- Closes a hand hole in the flat side of a steel mast. Behind it are switches and cable ties that a fitter reaches a few times a year.
- Datum: the hole's centre. The hole is 140 × 90 with 30 mm corner radii, long side upright.
- Four M5 threads surround it, on 150 × 100.
- The mast's side stays flat for 73 mm toward the back. Toward the front a plate stands out at 68 mm.
- Keeps out board dust and fingers; carries no load.
- Three holes per mast, so 180 a year.

This needs only a flat lid that stays flat between its screws. I cut it by laser from 3 mm S235 with its holes, and paint it. There are no bends.

At 170 × 120 it laps the hole by 15 mm on every side and puts each screw's centre 10 mm from the edges. Its half width of 60 stays clear of the plate at 68 and of the bend at 73. The corners are rounded to 10 mm, so they don't catch sleeves.

Four 5.5 mm holes take M5 button heads. The lid is symmetrical, so it fits either way up and either way round, and any of the three fits any hole.

The model, in build123d:

```python
"""Mast cover."""

from build123d import *

def grid(xs, ys):
    return [(x, y) for x in xs for y in ys]


def both(v, middle=0):
    return [middle - v, middle + v]


T3 = 3.04
CLEAR = {3: 3.4, 4: 4.5, 5: 5.5, 6: 6.6, 8: 9, 10: 11, 12: 13.5, 16: 17.5}
HAND_COVER = (170, 120)
HAND_SCREWS = grid(both(75), both(50))
HATCH_R = 10


def through(points, d):
    with Locations(*points):
        Hole(d / 2)


with BuildPart() as cover:
    with BuildSketch():
        RectangleRounded(*HAND_COVER, HATCH_R)
    extrude(amount=T3)
    through(HAND_SCREWS, CLEAR[5])

result = cover.part
```
